Design the aft end of a flooded tow fish that runs at up to 6 knots. It closes a steel tube 73 mm outside and nominally 68.8 mm inside, and is held by three radial M4 × 10 screws, 5 mm ahead of the tube's end at 90, 210 and 330°. The tube must flood and drain through it, and it comes off whenever a fin's fixings inside the tube are changed. Weight this far aft upsets the trim. It may reach 200 mm behind the tube; it sees sea water and up to 50 °C on deck. Yearly need: 40.

To keep the wake small, the outside is an ogive that leaves the tube tangentially and narrows from 73 to 19 mm over 101 mm. The blunt end survives knocks better than a point. I turn it from acetal rod, which is light and doesn't corrode.

A 30 mm spigot, 68.3 mm across, centres it with 0.5 mm of play, only just enough for heat and swelling. A 12 mm hole on the axis floods and drains the tube. From the front, a 34 mm recess runs 75 mm deep and takes about 80 g out of the tail.

The screws are undone for service, and threads cut in acetal would wear. The spigot therefore has three 5 mm holes, 12 mm deep, for M4 inserts; more than 3 mm of acetal stays between their drill points and the recess. A 6.5 mm hole also crosses the cone 9 mm behind the tube.

The model, in CadQuery:

```python
"""Tail cone."""

import math
import cadquery as cq

HULL_D = 73
HULL_WALL = 2.1  # schedule 5S
HULL_R, HULL_BORE = HULL_D / 2, HULL_D - 2 * HULL_WALL
SPIGOT_PLAY = 0.5  # each spigot is turned this much under the measured bore of its pipe; 30 K of warmth takes up 0.19 of it, and soaking 0.27 at most
SPIGOT_D, SPIGOT_L, SPIGOT_LEAD = HULL_BORE - SPIGOT_PLAY, 30, 1
CAP_SCREW_X, CAP_SCREW_ROLLS = 5, (90, 210, 330)  # from the tube's ends; drawn up in turn to 0.3 N m, the three screws centre the spigot
TAIL_L, TAIL_END_D = 101, 19
TAIL_DRAIN, TAIL_RECESS_D, TAIL_RECESS_L = 12, 34, 75
TAIL_INSERT_D = 5
TAIL_DRILL_DEPTH = 12
TAIL_CROSS_X, TAIL_CROSS_D = -9, 6.5


def radial(x, roll, r):
    """A place on the round of a piece that lies along x, with its z pointing outward."""
    return cq.Location((0, 0, 0), (1, 0, 0), roll) * cq.Location((x, 0, r))


def drill_point(d):
    return d / 2 / math.tan(math.radians(59))


def blind_hole(d, depth):
    """What a drill, and a tap after it, take out below z = 0."""
    return (
        cq.Workplane("XZ")
        .polyline([(0, 1), (d / 2, 1), (d / 2, -depth), (0, -depth - drill_point(d))])
        .close()
        .revolve(360, (0, 0, 0), (0, 1, 0))
    )


r, recess, floor = SPIGOT_D / 2, TAIL_RECESS_D / 2, SPIGOT_L - TAIL_RECESS_L

# the tail's arc leaves the hull parallel to x
drop = HULL_R - TAIL_END_D / 2
arc_r = (TAIL_L**2 + drop**2) / (2 * drop)
half_angle = math.atan2(drop, TAIL_L)
arc_mid = (-arc_r * math.sin(half_angle), HULL_R - arc_r * (1 - math.cos(half_angle)))

tail = (
    cq.Workplane("XY")
    .polyline([
        (-TAIL_L, TAIL_END_D / 2), (-TAIL_L, TAIL_DRAIN / 2), (floor, TAIL_DRAIN / 2), (floor, recess), (SPIGOT_L, recess),
        (SPIGOT_L, r - SPIGOT_LEAD), (SPIGOT_L - SPIGOT_LEAD, r), (0, r), (0, HULL_R),
    ])
    .threePointArc(arc_mid, (-TAIL_L, TAIL_END_D / 2))
    .close()
    .revolve(360, (0, 0, 0), (1, 0, 0))
)
tail = tail.cut(
    cq.Workplane("XZ").center(TAIL_CROSS_X, 0).circle(TAIL_CROSS_D / 2).extrude(HULL_D / 2, both=True)
)
hole = blind_hole(TAIL_INSERT_D, TAIL_DRILL_DEPTH)
for roll in CAP_SCREW_ROLLS:
    tail = tail.cut(cq.Workplane(obj=hole.val().moved(radial(CAP_SCREW_X, roll, r))))

result = tail
```
